Holds a touchscreen in its frame from behind, in an indoor robot. Datum: the centre of the display's back.

- The display's back is 146 x 110 mm. In its middle a box of electronics, 100 x 44 mm, stands 8 mm out, and cables leave from it.
- The frame has four posts, level with the display's back, at 78.5 mm to each side and 42 mm up and down. They are drilled for 2.9 mm thread-forming screws.
- A foam gasket between the frame and the display's front is squeezed from 1.5 to 1 mm, and presses the display back against this part.
- A finger may press the glass with 50 N.
- The display must come out for repair.
- One a robot, 50 robots a year.

Posts and display back are level, so a flat plate can clamp one to the other. It is laser cut from 2 mm 5052-H32 sheet, with no bends and no tool.

It measures 166 x 94 mm, enough to cover the four screw holes, which are 3.3 mm wide. A 116 x 66 mm window clears the electronics box by 8 mm at the ends and 11 above and below, which leaves room for the cables.

That leaves two bars, 14 mm high, between the screws. A finger near the glass's upper or lower edge puts all its 50 N on one of them. At the bar's middle, the bending moment would be 50 × 157 / 4 = 1960 N·mm. The section's 14 × 2²/6 = 9.3 mm³ would make that 210 MPa, over this sheet's yield strength of about 190 MPa. But the display is far stiffer than the bar, and bears on it at the display's own edges, 5.5 mm from the screws. Even with all 50 N at one end, that is 50 × 5.5 = 275 N·mm and 30 MPa, which is safe and leaves ample room for the gasket's push. The two short sides are scalloped to a 24 mm radius. Four screws free the display.

CAD program (OpenSCAD, mm):

```openscad
// Screen bracket. z points to the display, whose back lies on the plate's upper face: the brief's datum is at (0, 0, 2).

$fn = 96;

LCD = [146, 110, 8];
SHEET = 2;
CLEAR = 3.3;  // clearance hole for a 2.9 screw
LCD_SCREWS = [LCD[0] + 11, 84];

module corners(w, h) {
    for (sx = [1, -1], sy = [1, -1])
        translate([sx * w / 2, sy * h / 2])
            children();
}

module rounded_rectangle(w, h, r) {
    offset(r = r)
        square([w - 2 * r, h - 2 * r], center = true);
}

module bracket() {
    linear_extrude(SHEET)
        difference() {
            rounded_rectangle(LCD[0] + 20, 94, 4);
            rounded_rectangle(LCD[0] - 30, 66, 6);
            for (sx = [1, -1])
                translate([sx * (LCD[0] / 2 + 22), 0])
                    circle(24);
            corners(LCD_SCREWS[0], LCD_SCREWS[1])
                circle(d = CLEAR);
        }
}

bracket();
```
